- The part lines up two armature supports and a probe saddle in a tester that compares commutator bars to within 1 µm.
- Datum: middle of the sole; x along the rail, y back, z up, in mm.
- The three sliders sit on 45° flanks, 20 apart at z = 65 and 50 apart at z = 50. Their roofs are at z = 67.
- Each slider is clamped by an M8 T-nut to DIN 508: neck 9.6, head 15 × 15 × 6. Nut centres range from x = -148 to 139. The nuts must not fall out in use.
- Below is an aluminium base with M6 threads at (-188, 10) and (170, -16). The rail must be settable half a degree askew, right end back, so that the drive belt urges the work against its end stop.
- Load: 30 N at mid-span, steady through a turn.
- Copper dust and light oil.
- Yearly need: 60.

Supports and probe share this one piece, so its bending enters the reading directly. I make it a solid C45 bar, 400 × 50 × 65 mm, milled. Under 30 N it sags about 0.2 µm (F·L³/48EI, L = 358 mm, I ≈ 0.8 × 10⁶ mm⁴), and steadily, so bar heights still compare.

The two 45° flanks are ground. They centre each slider as its screw pulls down, so side play can't shift a support. They end at 50 mm high ledges, where the two M6 screws sit clear of the sliders.

The T-slot is 10 mm wide with 12 mm lips. Nuts drop in through an 18.5 mm square opening at its left end. An M6 screw in that opening's floor then keeps them under the lips.

For the skew, the screws pass through cross slots 7 mm wide and 41 mm long. Half a degree over 358 mm needs only 3.1 mm. Below the top 14 mm the slots widen to 13 mm, so the narrow cut stays shallow.

The part in build123d (millimetres):

```python
"""Rail. Origin in the middle of the sole."""

from build123d import *

UP = (0, 0, 1)
RIGHT = (1, 0, 0)
BACK = (0, 1, 0)
STANDING = (Align.CENTER, Align.CENTER, Align.MIN)
HANGING = (Align.CENTER, Align.CENTER, Align.MAX)
PITCH = {3: 0.5, 4: 0.7, 5: 0.8, 6: 1, 8: 1.25, 10: 1.5, 12: 1.75}
TAP_DRILL = {3: 2.5, 4: 3.3, 5: 4.2, 6: 5, 8: 6.8, 10: 8.5, 12: 10.2}
DRILL_POINT = 0.3  # length of a 118 degree point, in diameters
BASE_W = 400
RAIL_L, RAIL_W, RAIL_H = BASE_W, 50, 65
RAIL_FLANK = 15  # two flanks at 45 degrees centre the feet and the saddle
RAIL_LEDGE = RAIL_H - RAIL_FLANK
RAIL_WAY = (-178, 161)  # the flanks run between the two ledges
RAIL_SLOT_W, RAIL_SLOT = 10, (-161, 146)  # T-slot DIN 650; centres of its ends
RAIL_LIP, RAIL_CHANNEL_W, RAIL_CHANNEL_H = 12, 18, 8
RAIL_FLOOR = RAIL_H - RAIL_LIP - RAIL_CHANNEL_H
RAIL_ENTRY, RAIL_ENTRY_CORNER = 18.5, 4.5  # the cutter and the nuts go in from above at the slot's left end
RAIL_STOP_M, RAIL_STOP_THREAD_L = 6, 10  # a screw in the entry's floor then keeps the nuts under the lips
CROSS_SLOT_W, CROSS_SLOT_L = 7, 34  # the rail is set half a degree askew, right end back, so that the belt urges the work to the stop; it is drawn square
CROSS_RELIEF_W, CROSS_RELIEF_H = 13, 36
RAIL_SCREWS = [(-188, 10), (170, -16)]


def at(point, axis=UP, x_dir=None):
    """The place whose z axis points along axis."""
    return Location(Plane(point, x_dir=x_dir or (BACK if abs(axis[0]) == 1 else RIGHT if axis[0] == 0 else UP), z_dir=axis))


def slot(start, end, width, mode=Mode.ADD):
    """In a sketch, along x between the centres of its ends."""
    with Locations(((start[0] + end[0]) / 2, start[1])):
        SlotCenterToCenter(end[0] - start[0], width, mode=mode)


def bore(points, face, d, depth):
    """Flat-bottomed or through holes in the face that looks along face."""
    with Locations(*[at(p, face) for p in points]):
        Cylinder(d / 2, depth, align=HANGING, mode=Mode.SUBTRACT)


def drill(points, face, d, depth):
    """Blind holes that end in the drill's point."""
    bore(points, face, d, depth)
    with Locations(*[at(p, face) * Pos(0, 0, -depth) for p in points]):
        Cone(0, d / 2, DRILL_POINT * d, align=HANGING, mode=Mode.SUBTRACT)


def tap(points, face, m, depth):
    """Blind tapped holes, drilled three pitches deeper than the thread."""
    bore(points, face, m, depth)
    drill(points, face, TAP_DRILL[m], depth + 3 * PITCH[m])


top = RAIL_W / 2 - RAIL_FLANK
with BuildPart() as rail:
    Box(RAIL_L, RAIL_W, RAIL_LEDGE, align=STANDING)
    with BuildSketch(Plane.YZ.offset(RAIL_WAY[0])):
        Polygon((-RAIL_W / 2, RAIL_LEDGE), (RAIL_W / 2, RAIL_LEDGE), (top, RAIL_H), (-top, RAIL_H), align=None)
    extrude(amount=RAIL_WAY[1] - RAIL_WAY[0])
    for width, height in ((RAIL_SLOT_W, RAIL_H - RAIL_FLOOR), (RAIL_CHANNEL_W, RAIL_CHANNEL_H)):
        with BuildSketch(Plane.XY.offset(RAIL_FLOOR)):
            slot(*[(x, 0) for x in RAIL_SLOT], width)
        extrude(amount=height, mode=Mode.SUBTRACT)
    with BuildSketch(Plane.XY.offset(RAIL_FLOOR)):
        with Locations((RAIL_SLOT[0], 0)):
            RectangleRounded(RAIL_ENTRY, RAIL_ENTRY, RAIL_ENTRY_CORNER)
    extrude(amount=RAIL_H - RAIL_FLOOR, mode=Mode.SUBTRACT)
    tap([(RAIL_SLOT[0], 0, RAIL_FLOOR)], UP, RAIL_STOP_M, RAIL_STOP_THREAD_L)
    for width, height in ((CROSS_SLOT_W, RAIL_LEDGE), (CROSS_RELIEF_W, CROSS_RELIEF_H)):
        with BuildSketch():
            with Locations(*[(x, 0) for x, _ in RAIL_SCREWS]):
                SlotCenterToCenter(CROSS_SLOT_L, width, rotation=90)
        extrude(amount=height, mode=Mode.SUBTRACT)

result = rail.part
```
